This part closes the front of an open-topped caulking gun barrel and takes the cartridge's whole thrust, 750 N forward along the axis.

Take the barrel's axis and the part's front face as datums. The cartridge is 49 mm across with a 14.7 mm nozzle thread on the axis. It goes in tail first, then its nose drops from above, with about 10 mm of end play to do it in. The barrel is a half tube below the axis, 52.4 mm outside, 1 mm steel, its rims level with the axis; its end can be trimmed to suit you. It needs at least 8 mm of lap for spot welds. A socket about 12 mm across must reach the rod's end along the axis, and the rod's 38 mm disc must not get out. A folding wire hangs underneath on a rivet with a 3 mm tail, 8.3 mm behind the front face. Painted, used outdoors, 300,000 a year.

The thrust lands on a floor that has to be slotted for the nozzle, so the floor needs support round its edge. A cup drawn from 1.5 mm S355 gives it a skirt in one piece.

Below the axis the skirt is 13 mm deep. The half tube starts behind the 3.8 mm corner, which leaves 9.2 mm of lap for the welds, up to the level of the axis. Higher up the skirt is cut back to 4.5 mm. That leaves a 3 mm lip inside the floor, which the nose clears within the end play.

The slot is 20 mm wide with a round bottom on the axis, so the thread has 2.65 mm a side and the socket passes. Near the top it flares towards 36 mm to guide the nozzle in, still narrower than the disc. A pressed ring, 9 mm wide and 1.2 mm high, stiffens what is left of the floor. Slot and skirt are trimmed after the draw, and a 3.3 mm hole takes the rivet. The half tube would cover that hole, so its end needs a round-ended notch there, 7 mm wide and 8 mm long, to 11.8 mm behind the front face. The rivet's tail is then peened on the skirt, sunk in the tube's 1 mm thickness under the cartridge.

CAD program (OpenSCAD, mm):

```openscad
// Front cup.

$fn = 96;

CRADLE_BORE = 50.4;
CUP_CORNER = 3.8;  // as tight as this steel draws
CRADLE_T = 1;
CUP_T = 1.5;
FRONT_CUP_L = 13;
EAR_L = 4.5;
// heights at which the front skirt falls back to the ears, and these round off
SKIRT_TOP = 2;
EAR_FOOT = 7.5;
EAR_TOP = 21.5;
// nozzle slot, opening out to the cup's top
SLOT_W = 20;
SLOT_FLARE_Z = 17;
SLOT_MOUTH = 36;
// stiffening ring in the front face
BEAD_R = 17;
BEAD_W = 9;
BEAD_H = 1.2;
RIVET_PLAY = 0.3;  // of the rivet's hole, before coating
WIRE_RIVET_IN = 8.3;  // from the front face
WIRE_TAIL_D = 3;
CRADLE_R = CRADLE_BORE / 2 + CRADLE_T;
CUP_R = CRADLE_R + CUP_T;

function arc(centre, r, from, to, n = 12) =
    [for (i = [0:n]) let (a = from + (to - from) * i / n) centre + r * [cos(a), sin(a)]];

function reverse(list) = [for (i = [len(list) - 1:-1:0]) list[i]];

function unit(v) = v / norm(v);

// The arc of radius r that rounds corner p between its neighbours.
function rounded(before, p, after, r) =
    let (
        u = unit(before - p),
        v = unit(after - p),
        half = acos(u * v) / 2,
        centre = p + unit(u + v) * r / sin(half),
        start = p + u * r / tan(half) - centre,
        end = p + v * r / tan(half) - centre,
        from = atan2(start.y, start.x),
        turn = (atan2(end.y, end.x) - from + 540) % 360 - 180
    )
    arc(centre, r, from, from + turn);

// A face through corner points; a third number rounds that corner.
module outline(points) {
    n = len(points);
    corners = [for (p = points) [p[0], p[1]]];
    polygon([
        for (i = [0:n - 1])
            each is_undef(points[i][2])
                ? [corners[i]]
                : rounded(corners[(i + n - 1) % n], corners[i], corners[(i + 1) % n], points[i][2])
    ]);
}

// Section of a pressed bead, as [radius, x]: its crest side (depth 0) or its hollow side (depth CUP_T).
function bead(centre, width, height, depth) =
    let (
        r = (pow(width, 2) / 4 + pow(height, 2)) / (4 * height),
        a = asin(width / 4 / r)
    )
    concat(
        arc([centre - width / 2, -r], r + depth, 90, 90 - a, 6),
        arc([centre, r - height], r - depth, 270 - a * 5 / 6, 270 + a * 5 / 6, 10),  // its ends belong to the feet
        arc([centre + width / 2, -r], r + depth, 90 + a, 90, 6)
    );

// A cup's outside (depth 0) or inside (depth CUP_T), as [radius, x] from the axis to the mouth.
function cup_side(length, depth) =
    concat(
        [[0, depth]],
        bead(BEAD_R, BEAD_W, BEAD_H, depth),
        arc([CUP_R - CUP_CORNER, CUP_CORNER], CUP_CORNER - depth, 270, 360, 16),
        [[CUP_R - depth, length]]
    );

// The floor is at x = 0, the mouth toward +x.
module cup_body(length) {
    rotate([0, 90, 0])
        rotate_extrude($fn = 144)
            polygon(concat(cup_side(length, 0), reverse(cup_side(length, CUP_T))));
}

skirt = [
    [FRONT_CUP_L, -CRADLE_R],
    [FRONT_CUP_L, SKIRT_TOP, 4],
    [EAR_L, EAR_FOOT, 6],
    [EAR_L, EAR_TOP, 3],
    [0, CRADLE_R - 1],
    [0, CRADLE_BORE],
    [2 * FRONT_CUP_L, CRADLE_BORE],
    [2 * FRONT_CUP_L, -CRADLE_R]
];

flank = [
    [SLOT_W / 2, 0],
    [SLOT_W / 2, SLOT_FLARE_Z, 10],
    [SLOT_MOUTH / 2, CUP_R]
];

module slot() {
    outline(concat(flank, [for (p = reverse(flank)) [-p[0], p[1], p[2]]]));
    circle(d = SLOT_W);
}

difference() {
    cup_body(FRONT_CUP_L);

    // The upper skirt is cut back, so that the cartridge drops in.
    rotate([90, 0, 0])
        linear_extrude(2 * CRADLE_BORE, center = true)
            outline(skirt);

    rotate([90, 0, 90])
        linear_extrude(2 * FRONT_CUP_L, center = true)
            slot();

    translate([WIRE_RIVET_IN, 0, -CRADLE_BORE])
        cylinder(h = CRADLE_BORE, d = WIRE_TAIL_D + RIVET_PLAY);
}
```
